This part takes torque from a gearbox and turns the belt pulley of a robot's track, in spray and dirt. Along its axis from the belt's middle, outward positive, it meets the gearbox's 14 mm output with a 5 x 5 x 16 key, from -62 to -41; a seal lip on 25 mm diameter at -59.5; a 25 x 37 x 7 bearing from -52 to -45; an acetal pulley from -41 to 41, with a 25 bore and an 8 mm keyway; a loose collar with a 15.1 bore, from 41.2 to 45, which is 34 across but narrows to 19 for the last 1, to meet only the next bearing's inner ring; and a 15 x 32 x 9 bearing from 45 to 54. Pulley, collar and outer bearing must come off outward, the torque peaks at 17 N m, the belt pulls with 500 N, and 400 are made a year.

Bearings and keys set the sizes. In bending, the 25 mm section sees only 500 x 98 / 4 = 12 N m, about 8 MPa before the keyway is taken off. I turn it from 303 stainless, which machines well and gives the seal a surface that won't rust.

The soft part is the pulley. At 17 N m the key pushes with 1,360 N, so I use an 8 x 7 key 50 long. Its 42 mm of straight flank, 3 high, press on the acetal with about 11 MPa; half the length would more than double that.

The inner end has a 14 mm socket, 25 deep, with a keyway 20 deep. In a plain bore the slotting tool would stop there in solid metal, 5 short of the bore's end, so it runs out into a groove 20 across, from 20 to 24 deep. That clears the keyway's corners, which reach 19.3 across, and leaves 2.5 of wall, which 17 N m shears with only about 9 MPa. A 28 mm shoulder meets only the bearing's inner ring, and a 34 mm one stops the pulley. Outward the diameters only fall, so everything slides off. The step to 15 mm lies at 41.2, where the collar seats and leaves the pulley 0.2 of play. The shaft ends 0.3 inside the outer bearing's face, so that an M6 end screw clamps bearing and collar.

The part in CadQuery (millimetres):

```python
"""Drive shaft. The end screw clamps the outer bearing and the collar to it; undone, it lets them and the pulley slide off."""

import math
import cadquery as cq

PITCH = {3: 0.5, 4: 0.7, 5: 0.8, 6: 1, 8: 1.25, 10: 1.5, 18: 1.5, 9.73: 0.907, 13.16: 1.337}
TAP_DRILL = {3: 2.5, 4: 3.3, 5: 4.2, 6: 5, 10: 8.5, 18: 16.5, 9.73: 8.8, 13.16: 11.8}
BEARINGS = {6001: (12, 28, 8), 6002: (15, 32, 9), 6005: (25, 47, 12), 6805: (25, 37, 7)}  # ISO 15: bore, outside, width
SEAT = 0.01
SLIP = 0.03  # a shaft that slides into a reamed bore is this much under it
LEAD = 0.5  # lead-in chamfer of shafts and bores
POINT = 118  # drill point
TUB_Y = 174
BELT_Y = 239
PULLEY_W = 82
DRIVE_BORE, DRIVE_KEY, MOTOR_SHAFT, MOTOR_KEY = 25, (8, 7, 50), 14, (5, 5, 16)  # DIN 6885 keys
DRIVE_SHOULDER, PULLEY_PLAY = 34, 0.2  # the drive pulley lies between a shoulder and a collar of this size
DRIVE_KEYWAY, MOTOR_KEYWAY = (4, 3.3), (3, 2.3)  # depth in shaft and hub
BEAM_GAP = 90
PILOT_ENTRY = 3


def steps(start, *lands):
    """Radius and height of the corners of a stepped shaft, from (diameter, end) of each land; every open corner has a lead-in."""
    points = []
    for k, (d, end) in enumerate(lands):
        for z, beside, turn in ((start, k - 1, 1), (end, k + 1, -1)):
            rise = (d - lands[beside][0]) / 2 if 0 <= beside < len(lands) else math.inf
            if rise < 2 * LEAD:
                points.append((d / 2, z))
            else:
                points += [(d / 2 - LEAD, z), (d / 2, z + turn * LEAD)][::turn]
        start = end
    return points


def turned(points):
    """A round piece about z, from the radius and height of its corners."""
    return cq.Workplane("XZ").polyline(points).close().revolve(360, (0, 0), (0, 1))


def drill_point(d):
    """Height of the drill's point."""
    return d / 2 / math.tan(math.radians(POINT / 2))


def drill_depth(m, thread):
    return math.ceil(thread + 3 * PITCH[m])


HALF_GAP, COLLAR_AT = BEAM_GAP / 2, PULLEY_W / 2 + PULLEY_PLAY
DRIVE_START, DRIVE_END = TUB_Y + PILOT_ENTRY + 0.5 - BELT_Y, HALF_GAP + BEARINGS[6002][2]
DRIVE_SHAFT_SHAPE = steps(
    DRIVE_START,
    (25 + SEAT, -HALF_GAP),
    (28, 1 - HALF_GAP),
    (DRIVE_SHOULDER, -PULLEY_W / 2),
    (DRIVE_BORE - SLIP, COLLAR_AT),
    (15 - SEAT, DRIVE_END - 0.3),
)
DRIVE_SOCKET, DRIVE_SOCKET_KEYED, DRIVE_THREAD = 25, 20, 13
SOCKET_RELIEF = (20, 4)  # diameter and width of the groove that the slotting tool runs out into

shaft_top = DRIVE_SHAFT_SHAPE[-1][1]
shaft = turned([(0, DRIVE_START), *DRIVE_SHAFT_SHAPE, (0, shaft_top)])

# socket for the motor shaft
socket_end = DRIVE_START + DRIVE_SOCKET
socket = turned([
    (0, DRIVE_START),
    (MOTOR_SHAFT / 2 + LEAD, DRIVE_START),
    (MOTOR_SHAFT / 2, DRIVE_START + LEAD),
    (MOTOR_SHAFT / 2, socket_end),
    (0, socket_end + drill_point(MOTOR_SHAFT)),
])

# tapped hole for the end screw
drill_end = shaft_top - drill_depth(6, DRIVE_THREAD)
screw_hole = turned([
    (0, shaft_top),
    (6 / 2, shaft_top),
    (6 / 2, shaft_top - DRIVE_THREAD),
    (TAP_DRILL[6] / 2, shaft_top - DRIVE_THREAD),
    (TAP_DRILL[6] / 2, drill_end),
    (0, drill_end - drill_point(TAP_DRILL[6])),
])

# keyway in the socket and its relief groove
socket_keyway = cq.Workplane("XY", origin=(0, 0, DRIVE_START)).box(
    MOTOR_SHAFT / 2 + MOTOR_KEYWAY[1], MOTOR_KEY[0], DRIVE_SOCKET_KEYED, centered=(False, True, False)
)
relief = (
    cq.Workplane("XY", origin=(0, 0, DRIVE_START + DRIVE_SOCKET_KEYED))
    .circle(SOCKET_RELIEF[0] / 2)
    .extrude(SOCKET_RELIEF[1])
)

# keyway for the pulley
pulley_keyway = (
    cq.Workplane("YZ")
    .workplane(offset=DRIVE_BORE / 2 - DRIVE_KEYWAY[0])
    .slot2D(DRIVE_KEY[2], DRIVE_KEY[0], 90)
    .extrude(DRIVE_KEY[1])
)

result = shaft.cut(socket).cut(screw_hole).cut(socket_keyway).cut(relief).cut(pulley_keyway)
```
